This piece joins a robot's last motor to its reducer and fixes both to the wrist body.

Datum is the wrist's front face; the common axis is the centre. The wrist is 64 × 70 mm with 10 mm corners. It has M4 threads at ±21, ±29.5 and two 3 mm dowels at 0, ±29, standing 4 mm out. The motor comes from behind: pilot 30 × 2.5 mm, M3 screws on a 46 mm circle at 45°, an 8 mm shaft 25 long. The reducer comes from the front: 34 mm register bore, six M3 screws on a 56 mm circle at ±45°, ±90° and ±135°, free to be clocked. Its wave generator sits on the shaft, ends 14 mm inside the case, and has a 16 mm hub with an M3 set screw 5.5 mm behind the case. That screw must be reachable after assembly.

Peak torque is 23 N m. IP54. 300 a year.

The wave generator rides directly on the motor's shaft, so motor and reducer must share one axis. The piece is a 12 mm plate of 6061-T6 with a 30 mm seat on one side and a 33.96 mm register on the other, milled from both sides.

Twelve millimetres puts the shaft's end 13 mm into the reducer, 1 mm short of the generator's end. A 17 mm bore clears its hub.

The set screw then lies 6.5 mm from the wrist. A hole from the side reaches it, threaded M4 at its mouth for a plug that keeps dust out.

The reducer's screws are turned by 22.5°. Unturned, two of them would run into the dowels. At 28 mm radius 23 N m is 0.8 kN over six screws.

One dowel has a round hole, the other a slot with 1 mm of play along it, so small errors in their spacing don't jam the joint. The M4 heads are sunk 4.5 mm.

CAD program (OpenSCAD, mm):

```openscad
// Motor adapter. Between the J6 motor and its reducer, with z = 0 on the wrist body's front.

$fn = 96;
eps = 0.01;

function polar(radius, angle) = [radius * cos(angle), radius * sin(angle)];
function ring(count, d, start = 0) = [for (k = [0 : count - 1]) polar(d / 2, start + 360 * k / count)];
function corners(a, b) = [for (i = [-1, 1], j = [-1, 1]) [i * a, j * b]];

M4_PITCH = 0.7;
M4_CLEAR = 4.5;
M4_COUNTERBORE = 8;
LEAD = 0.8;
PLAY = 0.04;
SLIP = 0.02;  // how much wider a slot is than its dowel
SLOT_PLAY = 1;  // along a slot in which a dowel only clocks its piece

MOTOR_PILOT = 30;
MOTOR_RIM = 2.5;
MOTOR_CIRCLE = 46;
MOTOR_BOLT = 3;

J6_CLOCK = 22.5;
WAVE_REGISTER = 34;
CASE_BOLTS = [for (s = [1, -1], a = [45, 90, 135]) polar(28, s * a + J6_CLOCK)];

WRIST = [64, 70];
WRIST_R = 10;
WRIST_BOLTS = corners(21, 29.5);
WRIST_DOWEL = [3, 8];
ADAPTER_T = 12;
WRIST_DOWEL_ROOM = WRIST_DOWEL[1] / 2 + 1;
J6_SCREW_Z = 6.5;  // the set screw of the J6 wave generator
ACCESS = 4;  // the plugged hole that reaches it
ACCESS_THREAD = 6;
CAP_BOLTS = [[0, -29], [0, 29]];

t = ADAPTER_T;

// Bores up from the back, z = 0.
module bore_back(d, depth, points = [[0, 0]]) {
    for (p = points)
        translate([p[0], p[1], -eps])
            cylinder(d = d, h = depth + eps);
}

// Bores down from the front, z = t.
module bore_front(d, depth, points) {
    for (p = points)
        translate([p[0], p[1], t - depth])
            cylinder(d = d, h = depth + eps);
}

// Bores in from the -X side.
module bore_side(d, depth, z) {
    translate([-WRIST[0] / 2 - eps, 0, z])
        rotate([0, 90, 0])
            cylinder(d = d, h = depth + eps);
}

// A bore with a lead-in.
module seat(d, depth) {
    bore_back(d, depth);
    translate([0, 0, -eps])
        cylinder(r1 = d / 2 + LEAD + eps, r2 = d / 2, h = LEAD + eps);
}

// Close on a dowel's flanks, with play toward the other dowel that centres the piece.
module dowel_slot(d, depth, point) {
    hull()
        for (s = [-1, 1])
            bore_back(d + SLIP, depth, [point + [0, s * SLOT_PLAY / 2]]);
}

difference() {
    union() {
        linear_extrude(t)
            offset(r = WRIST_R)
                square([WRIST[0] - 2 * WRIST_R, WRIST[1] - 2 * WRIST_R], center = true);
        cylinder(d = WAVE_REGISTER - PLAY, h = t + 1.5);
    }

    seat(MOTOR_PILOT, MOTOR_RIM + 0.5);
    bore_back(WRIST_DOWEL[0], WRIST_DOWEL_ROOM, [CAP_BOLTS[0]]);
    dowel_slot(WRIST_DOWEL[0], WRIST_DOWEL_ROOM, CAP_BOLTS[1]);
    bore_back(17, t + 2);

    bore_side(ACCESS, ACCESS_THREAD, J6_SCREW_Z);
    bore_side(ACCESS - M4_PITCH, WRIST[0] / 2, J6_SCREW_Z);

    bore_front(M4_CLEAR, t + eps, WRIST_BOLTS);
    bore_front(M4_COUNTERBORE - 0.5, 4.5, WRIST_BOLTS);
    bore_front(MOTOR_BOLT, t + eps, ring(4, MOTOR_CIRCLE, 45));
    bore_front(3, t + eps, CASE_BOLTS);
}
```
